- Grips the floor under the metal footplate of a walking exoskeleton. A 100 kg wearer stands on one foot.
- Datum: below the ankle, X outward, Y to the heel.
- Left footplate outline, as corners (X, Y, radius): (-14, 85, 30), (-98, 85, 40), (-100, -30, 200), (-112, -130, 120), (-104, -205, 36), (-5, -205, 40), (3, -125, 150), (1, -90, 25), (10, -72, 12), (10, 44, 12). The right one is its mirror image.
- Four M5 countersunk heads, flush in the plate's underside at X 0, Y -58, -34, 0 and 32, must stay within reach of a key.
- It adds to the wearer's height: 8 mm at most.
- Clinic floors, indoors. 120 a year, half for each foot.

The tread follows the footplate's outline, so no metal edge meets the floor and no rubber sticks out to trip on. It is cut from 6 mm rubber sheet, which needs no mould, and glued on.

Both faces are plain. One shape turned over therefore fits the other foot, and there is a single part to cut and stock.

The screw heads are 11.2 mm across and lie close to the outer edge. Instead of four holes, which would leave weak strips of rubber beside them, one notch opens to that edge. It runs from Y -68 to 40 and reaches in to X -8, which clears the heads by 2.4 mm. The footplate can then be unscrewed without peeling the tread off. The price is a strip up to 18 mm wide without rubber at the outer edge.

The part in OpenSCAD (millimetres):

```openscad
// Tread.

$fn = 360;

TREAD_T = 6;
BRACKET_ENDS = [-68, 40];
// A third number at a corner is its radius.
SOLE = [
    [-14, 85, 30], [-98, 85, 40], [-100, -30, 200], [-112, -130, 120], [-104, -205, 36],
    [-5, -205, 40], [3, -125, 150], [1, -90, 25], [10, -72, 12], [10, 44, 12]
];

function xy(p) = [p[0], p[1]];
function unit(v) = v / norm(v);

// The arc of radius r that rounds corner p between its neighbours a and b.
function corner(a, p, b, r) =
    let (
        u = unit(a - p),
        v = unit(b - p),
        half = acos(u * v) / 2,
        centre = p + unit(u + v) * r / sin(half),
        from = p + u * r / tan(half) - centre,
        start = atan2(from[1], from[0]),
        turn = sign(v[0] * u[1] - v[1] * u[0]) * (180 - 2 * half),
        steps = max(2, ceil(abs(turn) * $fn / 360))
    )
    [for (i = [0 : steps])
        let (t = start + turn * i / steps)
        centre + r * [cos(t), sin(t)]];

// A polygon with a radius at each corner.
module outline(points) {
    n = len(points);
    polygon([
        for (i = [0 : n - 1])
            each corner(xy(points[(i + n - 1) % n]), xy(points[i]),
                        xy(points[(i + 1) % n]), points[i][2])
    ]);
}

module box_outline(x0, x1, y0, y1, r) {
    offset(r = r)
        offset(delta = -r)
            translate([x0, y0])
                square([x1 - x0, y1 - y0]);
}

linear_extrude(TREAD_T, center = true)
    difference() {
        outline(SOLE);
        // notch through which a key reaches the footplate's four screws
        box_outline(-8, 20, BRACKET_ENDS[0], BRACKET_ENDS[1], 5);
    }
```
